- Two 6201 bearings (12 x 32 x 10) sit in the 32 mm bore of a robot's wheel housing. This part holds their outer rings 6 mm apart.
- The inner rings are kept 6 mm apart by a turning sleeve, 16 mm outside, which must not be touched.
- The housing supports the first bearing on a shoulder of 28 mm bore; a circlip closes the other end.
- The bearings' seals lie inside the outer rings and must stay free.
- Load: only the wheel's side thrust, under 300 N. The part stands still.
- It drops in by hand between the two bearings during assembly.
- Dry indoor use; 300 a year.

The part only passes side thrust from one outer ring to the other, so a plain ring does. It is turned from free-cutting steel and zinc-plated.

The bore is 28 mm, the same as the housing's shoulder, so both bearings are supported on the same part of their rings and the seals stay free. It also leaves 6 mm all round the turning sleeve. The outside is 31.8 mm, 0.2 mm under the housing's bore, so the ring drops in without jamming.

The wall is then 1.9 mm and the section 178 mm². At 300 N that is under 2 MPa, so strength plays no part. Length does: it is 6 mm, to match the gap between the inner rings, or the bearings would be forced against each other.

The part in OpenSCAD (millimetres):

```openscad
// Outer spacer.

$fn = 96;

BEARING_OD = 32;
SPACER_L = 6;
HOUSING_BORE = 28;

eps = 0.01;

module ring(outside, bore, length) {
    difference() {
        cylinder(d = outside, h = length);
        translate([0, 0, -eps])
            cylinder(d = bore, h = length + 2 * eps);
    }
}

ring(BEARING_OD - 0.2, HOUSING_BORE, SPACER_L);
```
